- Keeps a small sprung piston inside its air cylinder, both in service and while the cylinder's cover is off during assembly or repair.
- The cylinder is a smooth 7 mm bore in an aluminium plate. Depths count from its mouth.
- At rest the piston's flat rear face, 6.9 mm in diameter, must lie 1.5 mm deep. Its spring pushes it toward the mouth with 3.6 N.
- A rubber gasket with a 5.5 mm hole lies across the mouth and seals round it, squeezed from 1 mm to 0.8 mm. Nothing may stand proud of the plate, and the gasket needs support up to the edge of its hole.
- Air at 3.5 bar passes in and out through the middle.
- The surroundings are greased, at 15 to 30 °C.
- Every instrument has 18 cylinders, and 1,000 instruments are built a year: 18,000 parts.

A ring pressed into the mouth does the job without a groove or thread in the plate, but it needs a step to rest on (see Outside). I turn it from acetal bar in one chucking. Acetal yields enough to be pressed in without scoring the aluminium, and grease doesn't harm it.

- **Outside:** 8.08 mm, so 0.08 mm of interference in a mouth stepped to 8 mm. In the smooth 7 mm bore, a 7.08 mm ring would hold about 23 N when new, and about 12 N once the acetal has relaxed to half its grip. The squeezed gasket pushes on such a ring with roughly 1 to 2 MPa over 15 mm², so 15 to 30 N: it could push the ring up to 0.2 mm too deep, and the piston with it. I therefore ask the plate's designer to step all 18 mouths to 8 mm, 1.5 to 1.55 mm deep. The step isn't drawn yet, and must be settled before the ring is made, as this ring doesn't fit the smooth bore. Where the cylinders stand closest, 9 mm apart, that leaves 1 mm of plate between the steps. On the larger ring the gasket pushes with 27 to 54 N, which the step takes on 8 mm²: at most 7 MPa, which acetal bears easily. The grip now has only the spring's 3.6 N to hold. At a stiffness of 2.8 GPa the ring grips with roughly 11.5 MPa over 33 mm²; with friction of 0.1 in the greased mouth that holds about 38 N when new, and about 19 N at half its grip. The lasting grip is to be tested.
- **Length:** 1.5 mm. Pressed down on the step, it puts the piston's rest position where it belongs, and the step keeps it there. The ring is to be 1.45 to 1.5 mm long and the step 1.5 to 1.55 mm deep, so that the ring can't stand proud.
- **Bore:** 5.5 mm, equal to the gasket's hole, so the rubber is backed right up to its edge. It leaves a shoulder 0.7 mm wide under the piston's rim.
- **Lead-in:** a 0.2 mm chamfer on the inner end starts the ring squarely.

The part in build123d (millimetres):

```python
"""Piston keeper. Pressed flush into the bore's stepped mouth: it is the piston's stop, and keeps it in while the cylinder's cover is off."""

from build123d import *

STEP = 8  # the bore's mouth is to be widened to this, and the ring rests on the step
KEEPER = (STEP + 0.08, 5.5, 1.5)


def outline(points, r=0):
    """A face through the corners, which are rounded to r."""
    face = Face(Wire.make_polygon(points))
    face = face if face.normal_at().Z > 0 else Face(Wire.make_polygon(points[::-1]))
    return face.fillet_2d(r, face.vertices()) if r else face


def turned(*profile):
    """A solid of revolution about z, from (radius, z) corners."""
    with BuildPart() as part:
        with BuildSketch(Plane.XZ):
            add(outline(profile))
        revolve(axis=Axis.Z)
    return part.part


outside, bore, length = KEEPER

result = turned((bore / 2, 0), (outside / 2, 0), (outside / 2, length - 0.2), (outside / 2 - 0.2, length), (bore / 2, length))
```
